In the wheel drive of a cleaning robot, this double gear passes motion from the second shaft to the wheel's axle. It turns freely on a fixed 2 mm steel pin between two bosses 10.4 mm apart. Take the first boss's face as zero.

The driving pinion has 12 teeth of module 0.7, shifted +0.3, lies from 0.2 to 5.2 mm and is 17.5 mm away. The driven axle gear has 38 teeth of module 0.8, shifted −0.3, lies from 5.2 to 10.2 mm and is 20 mm away. Both are nylon, with 20° teeth. This stage and the next each reduce 38:12. A boss 11 mm across surrounds the wheel's axle up to 1.2 mm. Peak torque at the wheel is 0.5 N m, at 100 rpm; the case is greased and closed. Two per robot make 100,000 a year.

Both mates are nylon, so I choose acetal: unlike plastics wear each other less than a matched pair. Moulding makes both sets of teeth in one piece, so no joint has to carry the torque.

The ratios and centre distances give a 38-tooth wheel of module 0.7 and a 12-tooth pinion of module 0.8. With 12 teeth the pinion would be undercut; avoiding that takes a shift of (17 − 12) / 17 = 0.29, so I use +0.3. The wheel gets −0.3 to suit its own driver.

The pinion works hardest: 0.5 N m / 15.2 mm = 33 N on 5 mm of face, about 27 MPa at the root, which acetal bears. The wheel sees only 12 N, so 4 mm of face is enough. It clears the axle's boss by 0.7 mm.

I thin the wheel's web to 2 mm, so that it cools evenly and stays round. The bore is 2.15 mm and the length 10 mm, leaving 0.4 mm of end play.

The part in build123d (millimetres):

```python
"""Third gear, turning about z. The first boss's face, the brief's zero, is at z = 119.3 here."""

from math import acos, cos, degrees, pi, radians, sin, tan
from build123d import *

def polar(r, angle, about=(0, 0)):
    return about[0] + r * cos(radians(angle)), about[1] + r * sin(radians(angle))


DRAFT = 0.7
LEAD_IN = 0.3
WHEEL_STAGES = [(0.5, 15, 33), (0.6, 14, 34), (0.7, 12, 38), (0.8, 12, 38)]  # module, pinion, wheel
LEVEL_A, LEVEL_B = (119.5, 123.5), (124.5, 129.5)
SHIFT, BACKLASH = 0.3, 0.07


def disc(d, at=(0, 0)):
    return Face(Wire.make_circle(d / 2, Plane((*at[:2], 0))))


def upward(edges):
    face = Face(Wire(edges))
    return face if face.normal_at().Z > 0 else -face


def closed(arcs):
    """A face through (start, middle, end) arcs and the straight lines between them."""
    edges = []
    for (a, middle, b), following in zip(arcs, arcs[1:] + arcs[:1]):
        if middle is not None:
            edges.append(Edge.make_three_point_arc(a, middle, b))
        if (b - following[0]).length > 1e-6:
            edges.append(Edge.make_line(b, following[0]))
    return upward(edges)


def teeth(module, count, shift):
    """Involute spur teeth, 20 degrees, with one tooth along x."""
    pitch = module * count / 2
    base, tip, root = pitch * cos(radians(20)), pitch + module * (1 + shift), pitch - module * (1.25 - shift)
    involute = lambda r: tan(acos(min(1, base / r))) - acos(min(1, base / r))
    half = lambda r: degrees((pi * module / 2 + 2 * shift * module * tan(radians(20)) - BACKLASH) / (2 * pitch) + involute(pitch) - involute(r))
    flank = [root, (max(root, base) + tip) / 2 - 0.2 * module, tip]
    arcs = []
    for k in range(count):
        arcs.append(tuple(Vector(*polar(r, 360 * k / count - half(r))) for r in flank))
        arcs.append(tuple(Vector(*polar(r, 360 * k / count + half(r))) for r in flank[::-1]))
    return closed(arcs)


def drafted(sketches, z0, z1, draft=DRAFT, on=Plane.XY):
    """Each sketch extruded from z0, where it has its size, narrowing toward z1."""
    solids = []
    for face in [f for s in (sketches if isinstance(sketches, list) else [sketches]) for f in s.faces()]:
        face, height = face if face.normal_at().Z > 0 else -face, Vector(0, 0, abs(z1 - z0))
        solid = Solid.extrude_taper(face, height, draft) if draft else Solid.extrude(face, height)
        solids.append((solid if solid.center().Z * (z1 - z0) > 0 else solid.mirror(Plane.XY)).moved(on.location * Pos(0, 0, z0)))
    return solids


def pad(sketches, z0, z1, draft=DRAFT, on=Plane.XY, mode=Mode.ADD):
    add(drafted(sketches, z0, z1, draft, on), mode=mode)


def pocket(sketches, z0, z1, draft=DRAFT, on=Plane.XY):
    pad(sketches, z0, z1, draft, on, Mode.SUBTRACT)


def cones(points, d0, d1, z0, z1, on=Plane.XY):
    planes = [Plane(on.from_local_coords((p[0], p[1], z0)), x_dir=on.x_dir, z_dir=on.z_dir * (1 if z1 > z0 else -1)) for p in points]
    return [Solid.make_cone(d0 / 2, d1 / 2, abs(z1 - z0), p) if d0 != d1 else Solid.make_cylinder(d0 / 2, abs(z1 - z0), p) for p in planes]


def taper(height, draft=DRAFT):
    return abs(height) * tan(radians(draft))


def holes(points, d, mouth, floor, draft=0, on=Plane.XY):
    add(cones(points, d, d - 2 * taper(floor - mouth, draft), mouth, floor, on), mode=Mode.SUBTRACT)


def bores(points, d, mouth, floor, draft=0, on=Plane.XY):
    """Holes with a lead-in."""
    holes(points, d, mouth, floor, draft, on)
    add(cones(points, d + 2 * LEAD_IN, d - 2 * LEAD_IN, mouth, mouth + (2 if floor > mouth else -2) * LEAD_IN, on), mode=Mode.SUBTRACT)


def web(stage, z0, z1, hub):
    """Thins a wheel between its rim and its hub, from the face at z0."""
    rim = stage[0] * stage[2] / 2 - 3.6 * stage[0]
    if rim - hub > 1.5:
        pocket(disc(2 * rim) - disc(2 * hub), z0, z1, 0)


def cluster(before, after, wheel, pinion_end):
    """A wheel and the next stage's pinion in one piece, on a 2 mm pin."""
    outer, inner = wheel if pinion_end > wheel[1] else wheel[::-1]
    with BuildPart() as part:
        pad(teeth(before[0], before[2], -SHIFT), *wheel, 0)
        pad(teeth(after[0], after[1], SHIFT), inner, pinion_end, 0)
        web(before, outer, (outer + inner) / 2, 2.6)
        bores([(0, 0)], 2.15, min(wheel[0], pinion_end), max(wheel[1], pinion_end) + 1)
    return part.part


result = cluster(*WHEEL_STAGES[2:4], LEVEL_A, LEVEL_B[1])
```
